A robot's lift works by turning a ball screw nut with a toothed belt. Design the pulley on that nut.

Datum: the nut's end face, pulley side positive. The face is 43.5 mm across and has a 25 mm centring bore 3 mm deep and four M5 threads, 8 mm deep, on a 33 mm circle at 45°. A 20 mm shaft slides and turns through the middle.

The belt is HTD 3M, 9 mm wide, its middle 5.9 mm from the face. The motor's pulley has 32 teeth and side flanges, and must turn 1.5 times per turn of the nut. Everything runs in a 56 mm bore, with 35 mm of free length. Peak torque 1.2 N m, up to 3,500 rpm, dry. Volume: 300 a year.

The ratio settles the teeth: 32 × 1.5 = 48, which makes the pulley 45.1 mm across. With the belt on it, it measures about 47 mm and clears the 56 mm bore.

Peak belt pull is only 1.2 / 0.0229 = 52 N, so 6061-T6 is strong enough and keeps the turning mass low. The blank is turned; teeth and holes are cut on the mill, and it is anodised against wear.

The belt covers 1.4 to 10.4 mm from the nut's face, so the disc is 11 mm long. It needs no flanges, because the motor's pulley guides the belt.

A spigot 2.5 mm long centres it in the nut, with 0.03 mm of play to keep it true at speed. The 21.5 mm bore clears the shaft by 0.75 mm all round. Four M5 screws pass straight through; 2 mm of metal remains between their holes and the tooth roots.

The part in CadQuery (millimetres):

```python
"""Screw nut pulley."""

import math
import cadquery as cq

FIT = 0.03
CLEAR = {3: 3.4, 4: 4.5, 5: 5.5, 6: 6.6, 8: 9.0}
PULLEY_CIRCLE, PULLEY_SPIGOT, PULLEY_SPIGOT_L, PULLEY_BORE = 33, 25, 2.5, 21.5
HTD3 = dict(pitch=3, land=0.38, depth=1.28, groove=2, tip=0.3, disc=11)
LARGE, SMALL, BELT_TEETH = 48, 32, 85
EDGE = 0.4  # chamfer on the spigot's end


def groove_angle(pitch, large, small, teeth):
    """The angle of a groove on the large pulley, for a belt of so many teeth round two pulleys."""
    r1, r2 = (n * pitch / (2 * math.pi) for n in (large, small))
    apart = teeth * pitch / 3
    for _ in range(30):
        lean = math.asin((r1 - r2) / apart)
        apart = (teeth * pitch - math.pi * (r1 + r2) - 2 * lean * (r1 - r2)) / (2 * math.cos(lean))
    return math.degrees(math.pi / 2 - lean + pitch / 2 / r1)


def turned(point, angle):
    x, y = point
    c, s = math.cos(math.radians(angle)), math.sin(math.radians(angle))
    return x * c - y * s, x * s + y * c


def toothed_disc(form, teeth, start, height):
    r = teeth * form["pitch"] / (2 * math.pi) - form["land"]
    root, tip_r = r - form["depth"], form["tip"]
    middle = root + form["groove"] / 2

    # Beside a groove on +x: the centre of the tip's radius, and where that radius meets the tips' circle and the groove
    reach, apart = r - tip_r, form["groove"] / 2 + tip_r
    x = (middle**2 + reach**2 - apart**2) / (2 * middle)
    centre = cq.Vector(x, math.sqrt(reach**2 - x**2))
    outward = centre.normalized()
    inward = (cq.Vector(middle, 0) - centre).normalized()
    tip = centre + outward * tip_r
    flank = centre + inward * tip_r
    corner = centre + (outward + inward).normalized() * tip_r

    # Each arc of a tooth: a point on it and its end
    tooth = [
        ((corner.x, -corner.y), (flank.x, -flank.y)),
        ((root, 0), (flank.x, flank.y)),
        ((corner.x, corner.y), (tip.x, tip.y)),
        (turned((r, 0), 180 / teeth), turned((tip.x, -tip.y), 360 / teeth)),
    ]
    outline = cq.Workplane("XY").moveTo(*turned((tip.x, -tip.y), start))
    for k in range(teeth):
        angle = start + 360 * k / teeth
        for through, end in tooth:
            outline = outline.threePointArc(turned(through, angle), turned(end, angle))
    return outline.close().extrude(height)


start = -groove_angle(HTD3["pitch"], LARGE, SMALL, BELT_TEETH)
top = HTD3["disc"]

spigot = (
    cq.Workplane("XY")
    .circle((PULLEY_SPIGOT - FIT) / 2)
    .extrude(-PULLEY_SPIGOT_L)
    .faces("<Z")
    .edges()
    .chamfer(EDGE)
)

pulley = (
    toothed_disc(HTD3, LARGE, start, top)
    .union(spigot)
    .faces(">Z")
    .workplane(origin=(0, 0, top))
    .hole(PULLEY_BORE)
    .faces(">Z")
    .workplane(origin=(0, 0, top))
    .polarArray(PULLEY_CIRCLE / 2, 45, 360, 4)
    .hole(CLEAR[5])
)

result = pulley
```
